- Sits between a robot's forearm and the joint that rolls it. Once the forearm is on, nobody can reach the joint's own screws, yet the forearm must come off quickly for service.
- Joint side: a turning face 43 mm across, with a 14 mm spigot, 2 mm high, and six M4 threads on a 27 mm circle, at 30 degrees and every 60 on, from the same zero as the forearm's screws. The threads begin 6.1 mm behind the face. A fixed ring, 75 mm across, lies 1 mm behind the face; its screws hold the joint in the arm. The housing behind is 85 mm across.
- Forearm side: a flange centred by a 40 mm recess, 1.7 mm deep, with a 35 mm bore inside it. Six countersunk M4 screws, 12 mm long, come through the forearm's 6 mm flange on a 60 mm circle, at 0 and ±40 degrees on both sides of the tube.
- A cable runs along the axis, through the joint's 7 mm bore.
- Loads: 54 N m of bending in any direction; 20 N m of twist, 54 at peak.
- Splashing water.
- One in each robot, 40 a year.

Two screw circles solve the access problem. The inner six hold this disc to the joint and stay put; the outer six hold the forearm and can be undone beside its tube.

Both centring features must share one axis, so the disc is turned. It is 85 mm across, like the housing, and 6 mm thick. A 14.04 mm hole fits the joint's spigot and lets the cable through. On the other face, a 40 mm ring 1.5 mm high centres the forearm. Its 35 mm bore leaves room for the inner screw heads, which reach 34 mm.

The outer threads are only 6 mm long, so I choose 7075. Their screws end flush with the disc; any that stood out by 1 mm would strike the fixed ring. In the weaker direction, 54 N m puts about 700 N on an outer screw. An inner one gets 4 × 54/(6 × 0.027) = 1.3 kN, far below its preload of 6 kN. Peak twist asks 54/0.0135 = 4 kN of friction at the inner circle; six screws of class 10.9 at 6 kN and a friction of 0.15 give 5.4 kN. Class 8.8 reaches only about 4 kN a screw, and would slip.

The model, in FreeCAD:

```python
"""Forearm adapter."""

import math
import FreeCAD as App
import Part
from FreeCAD import Vector

CLEARANCE = {2: 2.4, 2.5: 2.9, 3: 3.4, 4: 4.5, 5: 5.5, 6: 6.6, 8: 9}
LEAD_IN = 0.5
SLIP = 0.04

JOINT_17 = dict(output=(27, 4), spigot=14, count=6, start=30)
PILOT_HIGH = 1.5
ROLL_FLANGE_D = 85
ADAPTER_T, ADAPTER_SPIGOT, ADAPTER_BORE, ADAPTER_PCD = 6, 40, 35, 60
Z = Vector(0, 0, 1)


def polar(r, degrees):
    return r * math.cos(math.radians(degrees)), r * math.sin(math.radians(degrees))


def spots(points, z):
    return [Vector(x, y, z) for x, y in points]


def circle(pcd, count, z, start=0):
    return spots([polar(pcd / 2, start + 360 * k / count) for k in range(count)], z)


def spun(points):
    """Revolves a half section of (diameter, z) points about z; a point's third value chamfers its corner."""
    corners = []
    for before, p, after in zip(points[-1:] + points, points, points[1:] + points[:1]):
        here = Vector(p[0] / 2, 0, p[1])
        if len(p) > 2:
            for q in (before, after):
                way = (Vector(q[0] / 2, 0, q[1]) - here).normalize()
                corners.append(here + way * p[2])
        else:
            corners.append(here)
    face = Part.Face(Part.makePolygon(corners + corners[:1]))
    return face.revolve(Vector(0, 0, 0), Z, 360)


def drill(places, d, depth):
    """Cutters for holes that run up from their places."""
    return [Part.makeCylinder(d / 2, depth, p, Z) for p in places]


def seat(d, z, depth):
    """A bore with a lead-in, from the face at z; depth runs along +z, or along -z if it is negative."""
    lead = math.copysign(LEAD_IN, depth)
    return spun([(0, z), (d + 2 * LEAD_IN, z), (d, z + lead), (d, z + depth), (0, z + depth)])


def output_screws(j, z):
    return circle(j["output"][0], j["count"], z, j["start"])


def joint_flange(j, thick):
    """Cutters for the pilot hole and the screw holes of a joint's output."""
    return [seat(j["spigot"] + SLIP, 0, -thick)] + drill(output_screws(j, -thick), CLEARANCE[j["output"][1]], thick)


def adapter_screws(z):
    """Three on each side of the tube, where a driver reaches them."""
    return spots([polar(ADAPTER_PCD / 2, side + a) for side in (0, 180) for a in (-40, 0, 40)], z)


top = -ADAPTER_T - PILOT_HIGH
# z runs back from the joint's face; with the forearm off, it unscrews and bares the joint's own screws
adapter = spun([(0, 0), (ROLL_FLANGE_D, 0, LEAD_IN), (ROLL_FLANGE_D, -ADAPTER_T, 0.3), (ADAPTER_SPIGOT, -ADAPTER_T), (ADAPTER_SPIGOT, top, 0.3), (ADAPTER_BORE, top), (ADAPTER_BORE, -ADAPTER_T), (0, -ADAPTER_T)])
adapter = adapter.cut(joint_flange(JOINT_17, ADAPTER_T) + drill(adapter_screws(-ADAPTER_T), 4, ADAPTER_T))

result = adapter
Part.show(result)
```
